Roof of a small folding quadcopter. Datum: ground below the centreline; x left, y aft, z up, mm.

It sits on a frame at z 38.1, from y −57.4 to 56.5, with 1.6 holes at (±25.4, −37.7) and (±7.5, 47). The aft two lie in 3.5 mm seats, 1 deep, which locate the tail. Front arms turn at (±21.5, −27.8). Their 6 mm hollow journals span z 45 to 47.2; their roots, 10 wide, span z 38.3 to 45 and swing from 28.5° forward of the beam through 111° aft. From 15.5 mm off the pivot the arms grow to 12 wide, with their top at z 47. Leads leave the journals inboard and loop to z 50. An open arm loads its stop with 1.19 N m; landing lifts it with 0.63 N m.

A nose lens shows below z 43.2. A 4.7 × 21.5 light window sits at y 13, holes at x ±4.8, flange top z 51.1. An 8.8 button sits at y −8.4, its tab's holes at (±3.2, −23.2), top z 51.9. Barometer foam needs backing at (−10, 7), z 44.8.

300,000 a year.

The arm bearings and stops shape this shell more than the roof does. At 300,000 a year it is injection moulded in ABS, with a 0.92 mm wall to keep a flying part light.

It parts at the rim. The core rises through the arm slots and the nose window, so these need no slides.

Each journal runs in a ring of 6.15 mm bore with a lead-in below and a 2.4 mm gap inboard for the wires. Three 1.1 mm ribs spread from the ring over the root and carry the landing load towards the front screw boss and the wall.

The slot's edge stops the open arm. A rib between boss and wall backs it from 8 mm out to the wall's outer face, 9.9 mm from the pivot; at the outer end it takes 1.19 N m / 9.9 mm = 120 N.

Pegs of 1.4 mm, melted over, hold window and button without screws. A hollow post backs the foam.

CAD program (FreeCAD, mm):

```python
"""Top shell."""

import FreeCAD as App
import Part
from FreeCAD import Vector
import math

WALL = 0.92
RIB = 1.1
DRAFT = 1.0
LEAN = 0.6  # draft of ribs, bosses and bores
PLAY = 0.2
SNUG = 0.05
LEAD_IN = 0.3
PILOT_D = 1.1
BOSS_D = 3.4
FOLD = 111  # the arms then lie beside the body
PIVOT = {"front": (21.5, -27.8, 47), "rear": (22.4, 43.6, 24)}  # z is the arm's top face
SPREAD = {"front": -28.5, "rear": 27}  # the open arm, from the beam
FOLD_WAY = {"front": 1, "rear": -1}
ROOT_WIDTH = 10
ROOT_TOP = -2
ROOT_END = 5.2
JOURNAL_D = 6
PIVOT_PLAY = 0.15
LEAD_GAP = 2.4
RIM_Z = 38.1
SEAM_Z = PIVOT["rear"][2] + ROOT_TOP + PLAY
TAIL_Y = 56.5
FLANK = [(17.3, -15), (17.7, 24), (18.7, 38), (18.3, 51.5), (13.8, TAIL_Y)]
NOSE = [(0, -57.4), (8.5, -57), (15.6, -56), (26.9, -46.3)]
SHOULDER = [(30.1, -14.8), (27.2, -11.6), (19.8, -6.2), (16.9, 2)]
TAIL_DRAFT = 8
ROOF_EDGE, CROWN_DROP, ROOF_BLEND = 33, 0.9, 0.9
ROOF_ROWS = [
    (-60, 43.8, 16.6, 18.8, 42.4, 39.4), (-48, 48.5, 16.5, 19.0, 46.7, 43.1), (-35, 52.2, 16.3, 19.2, 49.6, 46.2),
    (-21, 54.3, 16.1, 19.5, 50.9, 47.8), (-7, 55.0, 15.8, 19.6, 50.6, 47.5), (8, 54.8, 15.1, 19.6, 49.0, 45.5),
    (24, 53.4, 14.3, 19.6, 46.0, 42.0), (41, 49.8, 13.7, 19.6, 41.6, 37.5), (59, 42.9, 13.2, 19.6, 35.8, 32.0)]
CREST_Z = max(row[1] for row in ROOF_ROWS)
BROW_Z = 43.2
LENS_END_Y = -47
LENS_WALL = 1.1
BUTTON_Y, BUTTON_D, BUTTON_GAP, NICK_X, NICK_END = -8.4, 8.8, 0.7, 2, -1.4
TAB_Z = 51
BUTTON_PEG = (3.2, -23.2)
WINDOW_Y, WINDOW_SIZE, WINDOW_RADIUS = 13, (4.8, 21.6), 1.6
WINDOW_FLANGE_Z, WINDOW_PEG_X, PEG_D, STAKE_RIM, STAKE_HEIGHT = 50, 4.8, 1.4, 0.6, 0.6
CHIN_SCREW, TAIL_SCREW = (25.4, -37.7), (7.5, 47)
BOARD_THICK = 0.8
FLIGHT_AT = (0, 4, 41)
BAROMETER_AT, FOAM, FOAM_POST_D = (-10, 3), (6, 6, 3), 5.4


def polar(radius, angle, origin=(0, 0)):
    return origin[0] + radius * math.cos(math.radians(angle)), origin[1] + radius * math.sin(math.radians(angle))


def slope(height, angle=DRAFT):
    return abs(height) * math.tan(math.radians(angle))


def both_sides(half):
    """A whole outline from its +x half."""
    return [*half, *((-x, y) for x, y in reversed(half) if x)]


def mirrored(*points):
    return [(side * x, y) for x, y in points for side in (1, -1)]


def pair(solid):
    return [solid, solid.mirror(Vector(0, 0, 0), Vector(1, 0, 0))]


def figure(points, inset=0.0):
    """The corners of a polygon, counter-clockwise, drawn in by inset."""
    if sum(a[0] * b[1] - a[1] * b[0] for a, b in zip(points, [*points[1:], points[0]])) < 0:
        points = points[::-1]
    if not inset:
        return list(points)
    normals = []  # of each side, inwards
    for a, b in zip(points, [*points[1:], points[0]]):
        length = math.hypot(b[0] - a[0], b[1] - a[1])
        normals.append(((a[1] - b[1]) / length, (b[0] - a[0]) / length))
    corners = []
    for i, (x, y) in enumerate(points):
        m, n = normals[i - 1], normals[i]
        k = inset / (1 + m[0] * n[0] + m[1] * n[1])
        corners.append((x + k * (m[0] + n[0]), y + k * (m[1] + n[1])))
    return corners


def span(x0, x1, y0, y1):
    return figure([(x0, y0), (x1, y0), (x1, y1), (x0, y1)])


def drafted(points, z0, z1, angle=DRAFT):
    """The polygon extruded from z0, where it has its size, to z1, narrowing by the draft angle."""
    start = [Vector(x, y, z0) for x, y in figure(points)]
    end = [Vector(x, y, z1) for x, y in figure(points, slope(z1 - z0, angle))]
    outlines = [start, end]
    for i in range(len(start)):
        outlines.append([start[i - 1], start[i], end[i], end[i - 1]])
    faces = [Part.Face(Part.makePolygon([*outline, outline[0]])) for outline in outlines]
    return Part.Solid(Part.Shell(faces))


def disc(d, place, z0, z1, angle=DRAFT):
    """A round post or bore from z0, where it has its diameter, to z1, narrowing by the draft angle."""
    (bottom, r_bottom), (top, r_top) = sorted([(z0, d / 2), (z1, d / 2 - slope(z1 - z0, angle))])
    base = Vector(place[0], place[1], bottom)
    if not angle:
        return Part.makeCylinder(d / 2, top - bottom, base)
    return Part.makeCone(r_bottom, r_top, top - bottom, base)


def stub(d, place, start, end, lead_in=LEAD_IN):
    """A drafted spigot along z from start, with a lead-in at its end."""
    knee = end - math.copysign(lead_in, end - start)
    neck = d / 2 - slope(knee - start, LEAN)
    return disc(d, place, start, knee, LEAN).fuse(disc(2 * neck, place, knee, end, 45))


def pegs(d, places, start, end):
    """Pegs through a piece from start to end, with their tips melted down to heads."""
    head, way = d + 2 * STAKE_RIM, math.copysign(1, end - start)
    return [disc(d, place, start, end, 0).fuse(disc(head, place, end, end + way * STAKE_HEIGHT, 0)) for place in places]


def roof(wall=0.0):
    """All that lies under the roof: arched crest, bevel and shoulder."""
    sections = []
    for y, crest, half, foot_x, foot_z, edge_z in ROOF_ROWS:
        drop, shift = wall * 1.08, wall * 0.55
        side = [Vector(half - shift, y, crest - CROWN_DROP - drop + shift / 10), Vector(foot_x - shift, y, foot_z - drop),
                Vector(ROOF_EDGE, y, edge_z - drop), Vector(ROOF_EDGE, y, SEAM_Z)]
        other = [Vector(-p.x, p.y, p.z) for p in side]
        run = [*side, *other[::-1]]
        lines = [Part.makeLine(a, b) for a, b in zip(run, run[1:])]
        arch = Part.Arc(other[0], Vector(0, y, crest - drop), side[0]).toShape()
        sections.append(Part.Wire([*lines, arch]))
    return Part.makeLoft(sections, True, False, False, 8)


def under_roof(wall=0.0):
    """The top shell's outer form, or the room in it."""
    front = drafted(figure(both_sides([*NOSE, *SHOULDER]), wall), RIM_Z, RIM_Z + 20)
    tail = drafted(figure(both_sides([(FLANK[0][0], -3), *FLANK[1:]]), wall), RIM_Z, RIM_Z + 20, TAIL_DRAFT)
    form = front.fuse(tail).removeSplitter().common(roof(wall)).Solids[0]
    if not wall:  # the blend along the brow and the shoulders
        sides = [edge for face in form.Faces
                 if isinstance(face.Surface, Part.Plane) and abs(face.Surface.Axis.z) < 0.1
                 for edge in face.Edges]
        form = form.makeFillet(ROOF_BLEND, [
            edge for edge in sides
            if abs(edge.tangentAt((edge.FirstParameter + edge.LastParameter) / 2).z) < 0.8
            and edge.CenterOfMass.z > RIM_Z + 1 and edge.CenterOfMass.y < SHOULDER[0][1]])
    return form


def swing(end, z0, z1):
    """What the root of a left arm sweeps; its two straight sides are the stops."""
    x, y, _ = PIVOT[end]
    way, half, reach = FOLD_WAY[end], ROOT_WIDTH / 2 - 0.03, 20
    first, last = SPREAD[end], SPREAD[end] + way * FOLD
    a, b = polar(half, first - way * 90, (x, y)), polar(half, last + way * 90, (x, y))
    sector = [a, polar(reach, first, a), polar(1.5 * reach, (first + last) / 2, (x, y)), polar(reach, last, b), b]
    return drafted(sector, z0, z1).fuse(disc(ROOT_WIDTH + 2 * PLAY, (x, y), z0, z1)).removeSplitter()


def top_shell_openings():
    """Cut from below: the slots of the front arms, the room for them under the shoulders, and the nose window."""
    x, _, z = PIVOT["front"]
    flank = FLANK[0][0] + 0.05
    slot = swing("front", RIM_Z, z + ROOT_TOP + PLAY)
    wing = drafted([(flank, -16), (x + 2.5, -14), (x + 9.5, -17), (40, -17), (40, 3), (flank, 3)], RIM_Z, z + PLAY)
    nose = drafted(both_sides([(25.4, LENS_END_Y + 1), (32, LENS_END_Y - 6), (32, -64)]), RIM_Z, BROW_Z, 3)
    return [*pair(slot), *pair(wing), nose]


def journal_ring(end, roof_z):
    """The upper bearing of a left arm, with a gap for the leads"""
    x, y, z = PIVOT[end]
    low = z + ROOT_TOP + PLAY
    ring = disc(JOURNAL_D + 2.6, (x, y), roof_z, low, LEAN)
    ring = ring.cut(disc(JOURNAL_D + PIVOT_PLAY, (x, y), low, roof_z, LEAN))
    ring = ring.cut(disc(JOURNAL_D + PIVOT_PLAY + 2 * LEAD_IN, (x, y), low, low + 2 * LEAD_IN, 45))
    ring.rotate(Vector(x, y, 0), Vector(0, 0, 1), 180)  # the seams of the round faces fall in the gap
    return ring.cut(drafted(span(x - 6, x, y - LEAD_GAP / 2, y + LEAD_GAP / 2), low, roof_z))


def at_pivot(points, end, angle):
    """The points turned about the origin and moved to the pivot of a left arm."""
    return [polar(v, angle + 90, polar(u, angle, PIVOT[end])) for u, v in points]


def chin_stop(z0, z1):
    """The chin screw's boss and a rib from it to the wall, which stop the open front left arm"""
    start, face = ROOT_END + 3, 0.1 - ROOT_WIDTH / 2
    rib = at_pivot(span(start, start + ROOT_WIDTH / 2, face - RIB - 0.2, face), "front", SPREAD["front"])
    boss = disc(BOSS_D + 0.2, CHIN_SCREW, z0, z1, LEAN)
    return boss.fuse(drafted(rib, z0, z1, LEAN)).removeSplitter()


def shoulder_ribs():
    """Over the front left root: they lead a landing's load from the journal ring to the chin screw and the wall"""
    x, y, z = PIVOT["front"]
    to_screw = math.degrees(math.atan2(CHIN_SCREW[1] - y, CHIN_SCREW[0] - x))
    rib = span(JOURNAL_D / 2 + 0.6, ROOT_WIDTH + 1, -RIB / 2, RIB / 2)
    return [drafted(at_pivot(rib, "front", to_screw + 35 * k), z + 3, z + ROOT_TOP + PLAY, LEAN) for k in range(3)]


def foam_post():
    """A tube under the roof that carries the barometer's foam"""
    x, y, z = on_board(FLIGHT_AT, BAROMETER_AT)
    end = z + FOAM[2]
    return disc(FOAM_POST_D + 0.2, (x, y), CREST_Z, end, LEAN).cut(disc(FOAM_POST_D - 2 * WALL, (x, y), end, CREST_Z, LEAN))


def on_board(board, point, lift=BOARD_THICK):
    return board[0] + point[0], board[1] + point[1], board[2] + lift


def window_slot(z, height):
    width, length = WINDOW_SIZE
    slot = Part.makeBox(width, length, height, Vector(-width / 2, WINDOW_Y - length / 2, z))
    return slot.makeFillet(WINDOW_RADIUS, [e for e in slot.Edges if e.BoundBox.ZLength > height / 2])


def button_hole(z, height):
    radius = BUTTON_D / 2 + BUTTON_GAP
    x0, x1 = NICK_X - BUTTON_GAP / 2, NICK_X + BUTTON_GAP / 2
    y0, y1 = (BUTTON_Y + math.sqrt(radius ** 2 - x ** 2) for x in (x0, x1))
    right = [Vector(x1, y1, z), Vector(x1, NICK_END, z), Vector(x0, NICK_END, z), Vector(x0, y0, z)]
    left = [Vector(-p.x, p.y, p.z) for p in reversed(right)]
    outline = Part.Wire([
        *(Part.makeLine(a, b) for a, b in zip(right, right[1:])),
        Part.Arc(right[-1], Vector(0, BUTTON_Y + radius, z), left[0]).toShape(),
        *(Part.makeLine(a, b) for a, b in zip(left, left[1:])),
        Part.Arc(left[-1], Vector(0, BUTTON_Y - radius, z), right[0]).toShape()])
    return Part.Face(outline).extrude(Vector(0, 0, height))


flank, high = FLANK[0][0], RIM_Z + 20
seats = [(mirrored((WINDOW_PEG_X, WINDOW_Y)), WINDOW_FLANGE_Z, LENS_WALL), (mirrored(BUTTON_PEG), TAB_Z, WALL)]

# What stands in the room is left out of it
wall = span(flank - RIB, flank + 0.2, -20.5, 1.5)
inside = [drafted(wall, high - 4, RIM_Z, LEAN), journal_ring("front", high - 6), chin_stop(high - 8, RIM_Z),
          disc(BOSS_D + 0.3, TAIL_SCREW, high - 6, RIM_Z - 1, LEAN), *shoulder_ribs()]
room = under_roof(WALL).cut([piece for solid in inside for piece in pair(solid)])
room = room.cut([foam_post(), *(disc(2.8, place, high, z + thick) for places, z, thick in seats for place in places)])
room = room.removeSplitter()

part = under_roof().cut(room)
part = part.cut(top_shell_openings()).removeSplitter()

# Spigots of the tail bosses, screw pilots that core the bosses up to the roof, and pegs
part = part.fuse(pair(stub(BOSS_D, TAIL_SCREW, RIM_Z, RIM_Z - 1))).removeSplitter()
pilot_room = roof(WALL + 0.1)
part = part.cut([disc(PILOT_D + SNUG, place, RIM_Z - 1, CREST_Z, LEAN).common(pilot_room)
                 for place in mirrored(CHIN_SCREW, TAIL_SCREW)])
for places, z, thick in seats:
    part = part.fuse(pegs(PEG_D, places, z + thick, z))

# Light slot, and the power button's hole with its two nicks
part = part.cut([window_slot(WINDOW_FLANGE_Z, 8), button_hole(WINDOW_FLANGE_Z, 8)])

result = part.removeSplitter()
Part.show(result)
```
